When a gripper's holding brake sets, it pushes a hardened steel jaw sideways with 1,500 N. We need the fixed stop behind that jaw.

Datum is the outside of the aluminium body's wall, which is 11.5 mm thick. The wall has an M10 × 1 thread, 8.5 mm deep, and from there inward a passage that narrows to 7.8 mm. The jaw's face lies 11.54 mm in. It is 8.4 mm high, and the hole's axis is 0.25 mm above its middle.

With the brake off, the jaw slides past at 200 mm/s in grease, and it should then have 0.025 mm of clearance. Tolerances of body and jaw are larger than that, so the stop must be set at assembly and stay put. Nothing may stand out of the wall. Per year: 400.

A clearance of 0.025 mm can't come from machining alone, so the stop is a screw. At 1 mm pitch it is run in until the jaw binds and backed off by 9 degrees, which is 0.025 mm, then fixed with thread locker. The thread itself can have over 0.1 mm of play along its axis, so the jaw is held outward against the tip until the locker has set.

It is 11.24 mm long, 0.3 mm less than the way to the jaw. At the full 11.54 mm the head would be flush only at nominal size: where the jaw's face lies 0.1 mm nearer, it would stand 0.1 mm out of the wall, which isn't allowed. With the shorter tip the head sits about 0.3 mm deep, and the thread ends about 5.8 mm in, well within its 8.5 mm. The thread takes 5.5 mm, of which about 4.2 mm is full: 1,500 / (π × 10 × 4.2) = 11 N/mm² in shear, low for aluminium.

The tip is 7.6 mm across. It passes the 7.8 mm hole and stays wholly on the 8.4 mm jaw face. Inside its chamfer it bears on 7 mm, with 39 N/mm².

The tip is a brake face, so I turn the screw from 16MnCr5 and harden and grind only the tip, which keeps the thread tough. Two 1.5 mm holes, 5.8 mm apart, take a pin spanner.

CAD program (FreeCAD, mm):

```python
"""Backing screw. M10 x 1, the brake's fixed stop. It is run in until the jaw binds, backed off by 9 degrees, which leaves the jaw 0.025 of clearance, and fixed with thread locker."""

import math
import FreeCAD as App
import Part
from FreeCAD import Vector

DRILL_ANGLE = 140
EDGE = 0.3
WIDTH = 77
SIDE_Y = WIDTH / 2
TRACK_Y = 18  # from the body's middle to the middle of the jaw's T-slot
FOOT_W = 18
PLAY = 0.04  # a side, in the T-slot as cut; the anodising leaves 0.025
BACKING_D = 10
BACKING_THREAD_L = 5.5
BACKING_TIP_D = 7.6
BACKING_PINS = 5.8
BACKING_SUNK = 0.3  # the jaw sets the screw's depth; this keeps the head below the wall's face where the jaw lies nearer
WALL = SIDE_Y - TRACK_Y - FOOT_W / 2
BACKING_L = WALL + PLAY - BACKING_SUNK


def pin_holes(circle, z, d, depth):
    """Two holes for a pin spanner."""
    return [drill_hole(Vector(s * circle / 2, 0, z), d, depth) for s in (-1, 1)]


def point_length(d):
    return d / 2 / math.tan(math.radians(DRILL_ANGLE / 2))


def drill_hole(mouth, d, depth):
    """The room of one drilled hole, going down from its mouth."""
    point = point_length(d)
    bore = Part.makeCylinder(d / 2, depth, mouth - Vector(0, 0, depth))
    tip = Part.makeCone(0, d / 2, point, mouth - Vector(0, 0, depth + point))
    return bore.fuse(tip)


def turned(outline):
    """A solid about z through (diameter, z) points, from the bottom up."""
    parts = []
    for (d1, z1), (d2, z2) in zip(outline, outline[1:]):
        if z1 == z2:
            continue
        if d1 == d2:
            parts.append(Part.makeCylinder(d1 / 2, z2 - z1, Vector(0, 0, z1)))
        else:
            parts.append(Part.makeCone(d1 / 2, d2 / 2, z2 - z1, Vector(0, 0, z1)))
    return parts[0].multiFuse(parts[1:]).removeSplitter()


BACKING_OUTLINE = [(BACKING_TIP_D - 2 * EDGE, -BACKING_L), (BACKING_TIP_D, EDGE - BACKING_L), (BACKING_TIP_D, -BACKING_THREAD_L), (BACKING_D - 1.4, -BACKING_THREAD_L),
                   (BACKING_D, 0.7 - BACKING_THREAD_L), (BACKING_D, -0.6), (BACKING_D - 1.2, 0)]

screw = turned(BACKING_OUTLINE)
for hole in pin_holes(BACKING_PINS, 0, 1.5, 2.5):
    screw = screw.cut(hole)

result = screw
Part.show(result)
```
